Air in a robot vacuum cleaner passes from a duct down into a blower through two facing 28 mm holes. Screws on two bosses, 30.5 mm either side of the holes' axis, hold the flat faces 1.45 mm apart, and this gap has to be closed against 2,300 Pa of suction. The blower stands on rubber mounts and trembles a little, and the air is filtered and dry. The seal is stuck to the blower before the duct goes on, at a rate of 100,000 a year, and nothing may hang into the air stream.

The faces are flat and the gap is fixed by the bosses, so a flat ring of soft foam will do; it also forgives small errors in height. It is cut from sheet with a steel-rule die.

The sheet is 2 mm thick. In the 1.45 mm gap it is squeezed by 0.55 mm, a little over a quarter, which keeps it pressed on both faces without bending the duct.

The bore is 30 mm, 1 mm clear of the holes all round, so the foam can bulge or be stuck on slightly off centre and still not reach into the air. The ring is 4 mm wide, which gives the adhesive a firm hold. Its outside, at 38 mm, stays well inside the screw bosses.

The model, in build123d:

```python
"""Fan eye seal."""

from build123d import *

DRAFT = 0.6


def upward(face):
    return face if face.normal_at().Z > 0 else -face


def disc(d, at=(0, 0)):
    return Face(Wire.make_circle(d / 2, Plane((*at, 0))))


def inset(shape, by):
    return upward(Face(shape.face().outer_wire().offset_2d(-by, Kind.INTERSECTION)))


def prism(shape, z0, z1, draft=DRAFT, on=Plane.XY):
    """The sketch extruded from z0 to z1, narrowing by the draft as it goes."""
    solid = Solid.extrude(upward(shape.face()).moved(Location((0, 0, z0))), (0, 0, z1 - z0))
    if draft:
        sides = [f for f in solid.faces() if abs(f.normal_at().Z) < 0.5]
        solid = solid.draft(sides, Plane((0, 0, z0), z_dir=(0, 0, z1 - z0)), draft)
    return solid.moved(on.location)


opening = disc(30)
rim = 4
thickness = 2

with BuildPart() as seal:
    add(prism(inset(opening, -rim) - opening, 0, thickness, 0))

result = seal.part
```
